Three of these sit between the sun and the ring gear in the first reduction of an AGV wheel. The sun has 18 teeth and the ring gear 102, both module 2.5 at 20°, and the planet's centre lies 75 mm from theirs.

It turns on a drawn-cup needle bearing HK2016, 26 mm outside and 16 mm long, which needs a press seat. Thrust washers of Ø35 rub on both sides; they leave 18.2 mm between them, and 0.1 mm of play is wanted at each side.

At the motor's peak of 79 N·m each mesh carries 1.2 kN. A tooth is loaded on one flank by the sun and on the other by the ring gear, at about 560 rpm, in semi-fluid grease. Make 600 a year.

The geometry leaves one answer for the teeth: (102 − 18) / 2 = 42, and 2.5 × (18 + 42) / 2 gives the 75 mm centre distance. The tips are then at Ø110.

The width is 18 mm, from the room between the washers. At 1.2 kN the teeth bend at only about 65 MPa, so strength isn't the issue. Wear is: every tooth is rubbed on both flanks, turn after turn. So the gear is 16MnCr5, turned and hobbed from bar, then case hardened.

Its bore is ground after hardening, to Ø25.97. That is 0.03 mm under the needle bearing's shell, which takes its true shape only from a round, tight seat. The 16 mm bearing sits inside the 18 mm width and can't touch the washers. The sides stay flat, without a hub or recess, because the washers run on them. Small chamfers at the bore lead the bearing in.

The part in FreeCAD (millimetres):

```python
"""First planet."""

import math
import FreeCAD as App
import Part
from FreeCAD import Vector

LEAD_IN = 0.5
PRESS = 0.03
PRESSURE_ANGLE, BACKLASH = 20, 0.05  # each gear's teeth are thinner by this share of the module
MODULE = 2.5
PLANET1_TEETH = 42
NEEDLE1 = (20, 26, 16)
PLANET1_W = 18
PLANET1_OUT, PLANET1_IN = MODULE * (PLANET1_TEETH + 2), NEEDLE1[1] - PRESS


def polar(r, angle):
    return Vector(r * math.cos(math.radians(angle)), r * math.sin(math.radians(angle)), 0)


def angles(count, start=0):
    return [start + 360 * k / count for k in range(count)]


def section(points):
    """A half section through (diameter, z) corners, to be revolved about Z."""
    corners = [Vector(d / 2, 0, z) for d, z in points]
    return Part.Face(Part.makePolygon(corners + corners[:1]))


def flank(module, teeth, thin, low, high, angle=PRESSURE_ANGLE):
    """(radius, half the tooth's angle) along an involute flank between two radii."""
    alpha = math.radians(angle)
    pitch_r = module * teeth / 2
    base = pitch_r * math.cos(alpha)
    half = (math.pi * module / 2 - thin) / (2 * pitch_r) + math.tan(alpha) - alpha
    radii = [low + (high - low) * (k / 4) ** 1.5 for k in range(5)]
    return [(r, math.degrees(half - math.tan(math.acos(base / r)) + math.acos(base / r))) for r in radii]


def spline(points):
    curve = Part.BSplineCurve()
    curve.interpolate(points)
    return curve.toShape()


def toothed(teeth, points):
    """A gear's outline from one flank, with a tooth on +X."""
    edges = []
    (root, foot), (tip, land) = points[0], points[-1]
    for a in angles(teeth):
        rise, fall = [[polar(r, a + side * half) for r, half in points] for side in (-1, 1)]
        edges += [
            spline(rise),
            Part.Arc(rise[-1], polar(tip, a), fall[-1]).toShape(),
            spline(fall),
            Part.Arc(fall[0], polar(root, a + 180 / teeth), polar(root, a + 360 / teeth - foot)).toShape(),
        ]
    return Part.Face(Part.Wire(edges))


def spur(module, teeth):
    """An external gear, its teeth drawn on past the blank's rim."""
    r = module * teeth / 2
    return toothed(teeth, flank(module, teeth, BACKLASH * module, r - 1.25 * module, r + module + 0.2))


blank = section([
    (PLANET1_OUT - 2 * LEAD_IN, 0),
    (PLANET1_OUT, LEAD_IN),
    (PLANET1_OUT, PLANET1_W - LEAD_IN),
    (PLANET1_OUT - 2 * LEAD_IN, PLANET1_W),
    (PLANET1_IN + 2 * LEAD_IN, PLANET1_W),
    (PLANET1_IN, PLANET1_W - LEAD_IN),
    (PLANET1_IN, LEAD_IN),
    (PLANET1_IN + 2 * LEAD_IN, 0),
]).revolve(Vector(0, 0, 0), Vector(0, 0, 1), 360)
# the rim's seam goes into a tooth gap
blank = blank.rotated(Vector(0, 0, 0), Vector(0, 0, 1), 180 / PLANET1_TEETH)

planet = blank.common(spur(MODULE, PLANET1_TEETH).extrude(Vector(0, 0, PLANET1_W)))

result = planet
Part.show(result)
```
